- Two of these close the slot of a scale's housing against coolant and chips, one from each wall, while a blade travels between them.
- Datum: y inward from the housing's face, z sideways from the slot's middle.
- Housing, 780 mm long: a round groove of 2.4 mm at y 2.6, z 6.7, entered through a gap at y 1.4–2.6; then a flat throat wall at z 4.7, from y 2.6 to 6.8.
- Blade: 2.5 mm thick, 36.5 mm long, pointed at both ends, centred on z 0. It runs at up to 0.5 m/s over 712 mm.
- A reading head passes 1.5 mm outside the housing's face and must not rub on the lips.
- The slot faces down in use; splash comes from outside. 0 to 45 °C, oil and coolant.
- 20,000 a year.

The lip has to spring back behind the blade and stand oil, so it is nitrile rubber, about 60 Shore A. One constant section means it can be extruded and cut to 780 mm.

A 2.3 mm bead fits the 2.4 mm groove snugly so the lip can't rock. A 1.1 mm neck leads out through the gap to a foot, 0.8 mm thick, which lies on the throat's wall. At y 5.5 the section turns back at 45° toward the mouth as a flap of the same thickness.

Two flaps therefore meet like a roof with its ridge outward, and splash on the slopes presses them together. Each is drawn 0.8 mm past the middle, so the pair stays preloaded. The free tip ends at y 0.4. Beside the blade it swings out about 0.9 mm past the housing's face, if the flap turns as a whole, which still clears the head.

The blade pushes each flap only 1.25 mm off the middle. A small wedge stays open at each of the blade's tips.

The part in CadQuery (millimetres):

```python
"""Sealing lip."""

from math import cos, radians, sin, sqrt, tan
import cadquery as cq

LENGTH = 780
DOVETAIL_DEEP = 1.4
THROAT_W = 9.4
ROOT_Y = 2.6
ROOT_Z = 6.7
LIP_T, LIP_KNEE_Y, LIP_ANGLE = 0.8, 5.5, 45  # 60 Shore A; a foot on the throat's wall, and a flap back toward the mouth
BEAD_D, LIP_NECK = 2.3, 1.1  # snug in the groove, so that the lip can't rock
LIP_PRESS = 0.8  # each flap reaches past the middle, so that they press on each other


def lip_section():
    """Drawn as extruded, before the other lip and the blade bend its flap."""
    neck_y, foot_z = (DOVETAIL_DEEP + ROOT_Y) / 2, (THROAT_W - LIP_T) / 2
    s, c = sin(radians(LIP_ANGLE)), cos(radians(LIP_ANGLE))
    flap = (foot_z + LIP_PRESS - LIP_T / 2 * s) / c
    neck_y0, neck_y1 = neck_y - LIP_NECK / 2, neck_y + LIP_NECK / 2
    bead_z = ROOT_Z - sqrt((BEAD_D / 2) ** 2 - (neck_y1 - ROOT_Y) ** 2)  # where the bead meets the neck
    half = radians(90 - LIP_ANGLE) / 2
    tip_y, tip_z = LIP_KNEE_Y - flap * s, foot_z - flap * c
    return (
        cq.Workplane("YZ", origin=(-LENGTH / 2, 0, 0))
        .moveTo(neck_y0, foot_z - LIP_T / 2)
        # neck and bead
        .lineTo(neck_y0, ROOT_Z)
        .threePointArc((ROOT_Y + BEAD_D / 2, ROOT_Z), (neck_y1, bead_z))
        .lineTo(neck_y1, foot_z + LIP_T / 2)
        # foot and knee
        .lineTo(LIP_KNEE_Y, foot_z + LIP_T / 2)
        .threePointArc(
            (LIP_KNEE_Y + LIP_T / 2 * cos(half), foot_z + LIP_T / 2 * sin(half)),
            (LIP_KNEE_Y + LIP_T / 2 * c, foot_z - LIP_T / 2 * s),
        )
        # flap
        .lineTo(tip_y + LIP_T / 2 * c, tip_z - LIP_T / 2 * s)
        .lineTo(tip_y - LIP_T / 2 * c, tip_z + LIP_T / 2 * s)
        .lineTo(LIP_KNEE_Y - LIP_T / 2 / tan(half), foot_z - LIP_T / 2)
        .close()
    )


lip = (
    lip_section()
    .extrude(LENGTH)
    .edges("|X")
    .edges(cq.selectors.NearestToPointSelector((0, LIP_KNEE_Y - LIP_T, (THROAT_W - LIP_T) / 2 - LIP_T / 2)))
    .fillet(0.2)
)

result = lip
```
